This part closes a small electronics housing that hangs on a cable below the wearer's hand.

Datum: the middle of the rim, seen from the lid's inside; x right, y up.

- The housing's rim is 46 × 60 mm outside, with 3 mm corners and a 1 mm wall.
- It has holes for 2.2 × 6.5 mm tapping screws at (±18.5, ±25.5). The screws need 4.5 mm in the housing, and their 4.2 mm heads must not stand out.
- Two cables lie half in each part: one of 8 mm at the top at x 5, one of 4.5 mm at the bottom at x −9.
- Their rubber bushes, 10 and 6.5 mm across, are to be squeezed 0.2 mm a side. Against the wall's inside each has a flange 1 mm thick, 11.4 and 7.9 mm across.
- A cable tie stands 5 mm above the rim's plane, and loose cores arch up to 3 mm.
- It is knocked about at the end of its cable, and opened for service.
- Yearly need: 10.

The larger bush's flange needs 11.4 / 2 = 5.7 mm of height and the tie 5 mm, so the lid is a shallow tray 7 mm deep with a 1 mm wall, which leaves 6 mm inside, 0.3 mm more than the flange takes. Sintered PA12 gives the thin walls and the pillars in one piece.

Each corner has a 7 mm square pillar that merges with the walls. The screw's hole is counterbored 5 mm from outside, so the head is buried. The 2 mm left under it passes 6.5 − 2 = 4.5 mm of screw into the housing.

Half-round seats in the rim, 9.6 and 6.1 mm across, match those of the housing and squeeze the bushes by the 0.2 mm asked. The outer edge is rounded at 1.2 mm, since the box swings against the wearer's arm.

The model, in OpenSCAD:

```openscad
// Box lid. Its outer face lies on z = 0; the brief's datum, the middle of the rim, is at z = 7.

$fn = 96;
eps = 0.01;

TAPPING_CLEAR = 2.4;
TAPPING_HEAD = 4.6;
BOX_W = 46;
BOX_H = 60;
BOX_R = 3;
BOX_FILLET = 1.2;
LID_DEEP = 7;
BOX_SCREWS = [for (x = [-1, 1], y = [-1, 1]) [x * 18.5, y * 25.5]];
BRAID_D = 8;
BRAID_X = -5;
LEAD_D = 4.5;
LEAD_X = 9;
GROMMET_WALL = 1;
GROMMET_SQUEEZE = 0.2;
BOX_WALL = 1;

// Each grommet's x, end of the box and hole diameter.
GROMMETS = [[BRAID_X, 1, BRAID_D], [LEAD_X, -1, LEAD_D]];

module rounded_rectangle(w, h, r) {
    offset(r = r) square([w - 2 * r, h - 2 * r], center = true);
}

// A rounded block on z = 0 with its bottom edge filleted.
module box_block(depth) {
    hull()
        for (x = [-1, 1], y = [-1, 1])
            translate([x * (BOX_W / 2 - BOX_R), y * (BOX_H / 2 - BOX_R), 0])
                rotate_extrude()
                    polygon(concat(
                        [[0, depth], [0, 0]],
                        [for (i = [0 : 24])
                            let (a = -90 + i * 90 / 24)
                            [BOX_R - BOX_FILLET + BOX_FILLET * cos(a),
                             BOX_FILLET + BOX_FILLET * sin(a)]],
                        [[BOX_R, depth]]
                    ));
}

// A tray on z = 0 with corner pillars, and half of each grommet's seat in its rim.
module box_half(depth, side) {
    difference() {
        box_block(depth);

        translate([0, 0, BOX_WALL])
            linear_extrude(depth)
                difference() {
                    rounded_rectangle(BOX_W - 2 * BOX_WALL, BOX_H - 2 * BOX_WALL, BOX_R - BOX_WALL);
                    for (p = BOX_SCREWS)
                        translate([p.x + sign(p.x) * 0.5, p.y + sign(p.y) * 0.5])
                            rounded_rectangle(7, 7, 2);
                }

        for (g = GROMMETS)
            translate([side * g[0], g[1] * BOX_H / 2, depth])
                rotate([g[1] * 90, 0, 0])
                    translate([0, 0, -eps])
                        cylinder(d = g[2] + 2 * (GROMMET_WALL - GROMMET_SQUEEZE), h = BOX_WALL + 2 * eps);
    }
}

difference() {
    box_half(LID_DEEP, -1);

    for (p = BOX_SCREWS)
        translate([p.x, p.y, -eps]) {
            cylinder(d = TAPPING_CLEAR, h = LID_DEEP + 2 * eps);
            cylinder(d = TAPPING_HEAD, h = LID_DEEP - 2 + eps);
        }
}
```
